- Outer half of a robot's left thigh. It carries the knee drive and one side of the knee.
- Datum: the drive's axis on the plane where the halves meet; x forward, y up, depths outward.
- Knee drive: 170 mm rim seated at depth 35, a 120 mm collar reaching inward from it, eight M4 screws on a 162 circle.
- Knee: needle bearing 26 mm outside, 10 long, at y = −136.
- Hip piece: tenon 84 × 20 × 24 mm between the halves, top at y = 99; M8 screws at y = 88, x = 0 and ±32.
- Inner half: 4 mm dowels at (79, −20) and (−46, 79), M4 screws at (±57, 57), an M5 screw at (6.5, −65).
- Outside cover: M3 screws at (±27, 92) and (±30, −96). A 6.4 mm cable comes in over the top at x = 0 and leaves through the knee's hollow shaft.
- The shin, 44 mm thick, swings between the halves; the cap on its calf's outer side reaches depth 28.5. Folded, its 68 mm radius calf centres on (−67, −80). When straight, its shoulder, 24 mm above the knee and 27 to 39 ahead, lands on a 2 mm buffer.
- Loads: 320 N m from the drive, 4.3 kN at the knee.
- Indoor use with knocks; two a year.

Drive seat, knee bearing and dowels must agree in position, so one block of 7075 is milled into a tub, with bearing seat and dowel holes in one set-up.

The tub is 35 mm deep with a 6 mm floor and 5 mm walls. The floor has a 120.1 mm bore that centres the drive's collar. Eight M4 screws on an 81 mm radius each hold 320 / (8 × 0.081) = 494 N by friction. At the knee, 4.3 kN on the 276 mm² beside the bearing is 16 MPa; a 38 mm boss gives the bearing its length. The bearing's bore is 26 R6, 25.963 to 25.976 mm, and is modelled at 25.97. A bore of 25.94 mm would be 0.02 under the least that R7 allows for a drawn cup in aluminium, and could pinch the needles.

The walls stop below y = −42 and behind, where the folded calf enters. A rib ahead of the knee takes the shin's shoulder. A 10 mm post at (6.5, −65) is tapped M5, to tie the halves together close above the knee. Half the tenon's pocket is cut in the top, with M8 threads behind it. Three slots open the back wall.

The model, in build123d:

```python
"""Left outer thigh. z = 0 is the plane where the halves meet.

The right leg's half is built toward +z and mirrored at the end, so this one's depths run toward -z.
"""

import math
from functools import cache
from build123d import *

YAW_FACE = 92
THIGH = 425
KNEE_LINK = 136
KNEE_FACE = 28  # the knee actuator's flange, outward of the leg's middle
CALF_UPPER = 87
RANGE = {"waist": (-47, 47), "hip pitch": (-32, 122), "hip roll": (-22, 42), "hip yaw": (-47, 47),
         "knee": (-1, 130), "ankle pitch": (-50, 40), "ankle roll": (-30, 30)}
LEAD_IN = 0.4
PRESS = 0.03
BOND = 0.1
DOWEL_TIGHT = -0.02
PITCH = {3: 0.5, 4: 0.7, 5: 0.8, 6: 1, 8: 1.25}


def polar(radius, angle, centre=(0, 0)):
    return (centre[0] + radius * math.cos(math.radians(angle)), centre[1] + radius * math.sin(math.radians(angle)))


def circle_of(d, count, start=0, centre=(0, 0)):
    return [polar(d / 2, start + k * 360 / count, centre) for k in range(count)]


def both(x, y):
    return [(x, y), (-x, y)]


RETAINER_D = 120
Z_FRONT = -7
LARGE_CUP = 26
LARGE_CUP_SEAT = LARGE_CUP - PRESS  # within R6, for a drawn cup in aluminium
LARGE_RIBS = 12
LARGE_HOLES = circle_of(162, LARGE_RIBS)
LARGE_BOLTS = [p for k, p in enumerate(LARGE_HOLES) if k % 3]
Z_DRUM_END = -87
LID_T = 11
Z_LID = Z_DRUM_END - LID_T
THIGH_R, THIGH_WALL, KNEE_R = 90, 5, 30
THIGH_TOP = THIGH - KNEE_LINK - YAW_FACE + Z_LID
KNEE_AT = (0, -KNEE_LINK)
THIGH_OUTLINE = [(*KNEE_AT, KNEE_R), (0, 0, THIGH_R), (79.5, 92, -30), (46, THIGH_TOP - 3, 3), (-46, THIGH_TOP - 3, 3), (-79.5, 92, -30), (0, 0, THIGH_R)]
THIGH_OUT = KNEE_FACE - Z_FRONT
THIGH_ROOM = 29
CALF_NEST = 32  # the room cut for the folded calf comes this near the actuator's axis; the calf itself stays 4 mm farther off
FOLDED_CALF = polar(CALF_UPPER, -90 - RANGE["knee"][1], KNEE_AT)
NEST_ANGLE, SCOOP_HEIGHT = math.degrees(math.atan2(FOLDED_CALF[1], FOLDED_CALF[0])) % 360, 15
TENON = (84, 20, 24)
TENON_BOLTS = both(32, THIGH_TOP - 11) + [(0, THIGH_TOP - 11)]
THIGH_SCREWS = [polar(81, 45), polar(81, 135)]
THIGH_DOWELS = [polar(81, -14), (-46, 79)]
THIGH_SLOTS = (36, 50, 64)
THIGH_POST = [(6.5, -65)]
THIGH_POST_D = 10
COVER_WELLS, COVER_SCREWS = both(27, THIGH_TOP - 7), both(30, -96)
FORK_OUT = 15
KNEE_BOSS = 23.05
SHOULDER, KNEE_STOP, BUFFER_T = 24, (27, 39), 2  # the shin's shoulders land on padded ribs of the thigh
KNEE_STOP_AT = Pos(KNEE_AT) * Rot(Z=-RANGE["knee"][0])
CUT = Mode.SUBTRACT
DOWN = (Align.CENTER, Align.CENTER, Align.MAX)


def polygon(points, radius=0):
    with BuildSketch() as sketch:
        with BuildLine():
            Polyline(*points, close=True)
        make_face()
        if radius:
            fillet(sketch.vertices(), radius)
    return sketch.sketch


def outline(circles, grow=0):
    """Arcs round the circles, joined by their common tangents."""
    circles = [(Vector(x, y), r + grow) for x, y, r in circles]
    pairs = list(zip(circles, circles[1:] + circles[:1]))
    normals = [math.degrees(math.atan2((b - a).Y, (b - a).X) - math.acos((ra - rb) / (b - a).length)) for (a, ra), (b, rb) in pairs]
    with BuildSketch() as sketch:
        with BuildLine():
            for k, ((a, ra), (b, rb)) in enumerate(pairs):
                sweep_angle = (normals[k] - normals[k - 1]) % 360 - 360 * (ra < 0)
                ThreePointArc(*[a + Vector(polar(ra, normals[k - 1] + sweep_angle * t)) for t in (0, 0.5, 1)])
                Line(a + Vector(polar(ra, normals[k])), b + Vector(polar(rb, normals[k])))
        make_face()
    return sketch.sketch


def discs(d, points=((0, 0),), bore=0):
    with BuildSketch() as sketch:
        with Locations(*points):
            Circle(d / 2)
            if bore:
                Circle(bore / 2, mode=CUT)
    return sketch.sketch


def box(x0, x1, y0, y1, radius=0):
    return polygon([(x0, y0), (x1, y0), (x1, y1), (x0, y1)], radius)


def slot(a, b, width):
    return outline([(*a, width / 2), (*b, width / 2)])


def sharp_corners(sketch):
    def sharp(vertex):
        a, b = [e.tangent_at(t) for e in sketch.edges() for t in (0, 1) if (e.position_at(t) - Vector(vertex)).length < 1e-4]
        return abs(a.dot(b)) < 0.999
    return [v for v in sketch.vertices() if sharp(v)]


def pad(sketch, start, end, mode=Mode.ADD, plane=Plane.XY):
    """Extrudes a sketch between two heights above a plane."""
    extrude(plane.offset(min(start, end)) * sketch, abs(end - start), dir=plane.z_dir, mode=mode)


def above(z, plane=Plane.XY):
    """A face that looks along the plane's normal; its holes and screws go in against it."""
    return lambda points: [plane.location * Pos(x, y, z) for x, y in points]


def below(z, plane=Plane.XY):
    return lambda points: [plane.location * Pos(x, y, z) * Rot(X=180) for x, y in points]


def holes(places, d, depth, lead_in=0):
    with Locations(*places):
        Cylinder(d / 2, depth, align=DOWN, mode=CUT)
        if lead_in:
            Cone(d / 2 - 0.1, d / 2 + lead_in, lead_in + 0.1, align=DOWN, mode=CUT)


def tapped(places, m, depth, blind=True):
    holes(places, m, depth)
    if blind:
        holes(places, m - PITCH[m], depth + 2 * PITCH[m])


def thigh_half(height):
    """A tub whose rear is scooped out for the folded calf, and whose front is open for the knee link."""
    with BuildSketch(mode=Mode.PRIVATE) as room:
        add(outline([(*KNEE_AT, KNEE_R), (0, 0, THIGH_R)], -THIGH_WALL))
        add(box(-THIGH_R, THIGH_R, 75, THIGH_TOP), mode=CUT)
        with Locations(Rot(Z=NEST_ANGLE)):
            add(box(CALF_NEST - THIGH_WALL, 200, -100, -42), mode=CUT)
        add(discs(22, [polar(THIGH_R - THIGH_WALL + 1, bearing_from((0, 0), p)) for p in THIGH_SCREWS + THIGH_DOWELS[:1]]), mode=CUT)
        fillet([v for v in sharp_corners(room) if v.Y > -40 and math.hypot(v.X, v.Y) > 60], 5.5)
    pad(outline(THIGH_OUTLINE), 0, height)
    pad(room.sketch, 0, THIGH_ROOM, CUT)
    pad(Rot(Z=NEST_ANGLE) * box(CALF_NEST, 200, -120, 120), 0, THIGH_ROOM, CUT)
    pad(box(-THIGH_R, THIGH_R, -200, -42), 0, THIGH_ROOM, CUT)
    pad(box(-TENON[0] / 2 - 0.1, TENON[0] / 2 + 0.1, THIGH_TOP - TENON[1] - 0.3, THIGH_TOP + 10, 5.5), 0, TENON[2] / 2, CUT)
    pad(discs(38, [KNEE_AT]), KNEE_BOSS, height)
    pad(KNEE_STOP_AT * box(*KNEE_STOP, SHOULDER + BUFFER_T, 56), FORK_OUT + 0.5, THIGH_ROOM)
    holes(above(height)([KNEE_AT]), LARGE_CUP_SEAT, height, LEAD_IN)
    for y in THIGH_SLOTS:
        pad(slot((y, -5), (y, 13), 6.5), -THIGH_R, min(-59, 9 - math.sqrt(THIGH_R ** 2 - y ** 2)), CUT, Plane.YZ)


@cache
def make_right_outer_thigh():
    with BuildPart() as half:
        thigh_half(THIGH_OUT)
        holes(above(THIGH_OUT)([(0, 0)]), RETAINER_D + BOND, THIGH_OUT - THIGH_ROOM, LEAD_IN)
        holes(above(THIGH_OUT)([(0, 0)]), RETAINER_D + BOND, THIGH_OUT - KNEE_FACE)
        tapped(above(THIGH_OUT)(LARGE_BOLTS), 4, THIGH_OUT - THIGH_ROOM, blind=False)
        tapped(above(THIGH_OUT)(COVER_SCREWS + COVER_WELLS), 3, THIGH_OUT - THIGH_ROOM)
        tapped(below(TENON[2] / 2)(TENON_BOLTS), 8, 12)
        tapped(below(0)(THIGH_SCREWS), 4, 10)
        pad(discs(THIGH_POST_D, THIGH_POST), SCOOP_HEIGHT, THIGH_ROOM)
        tapped(below(SCOOP_HEIGHT)(THIGH_POST), 5, 10)
        holes(below(0)(THIGH_DOWELS), 4 + DOWEL_TIGHT, 6)
        pad(box(-10, 10, THIGH_TOP - 11, THIGH_TOP + 10, 5.5), THIGH_OUT - 6, THIGH_OUT, CUT)  # cable way
    return half.part


def bearing_from(centre, point):
    return math.degrees(math.atan2(point[1] - centre[1], point[0] - centre[0]))


part = make_right_outer_thigh()
plane = Plane.XY

with BuildPart() as other:
    add(part)
    mirror(about=plane, mode=Mode.REPLACE)

result = other.part
```
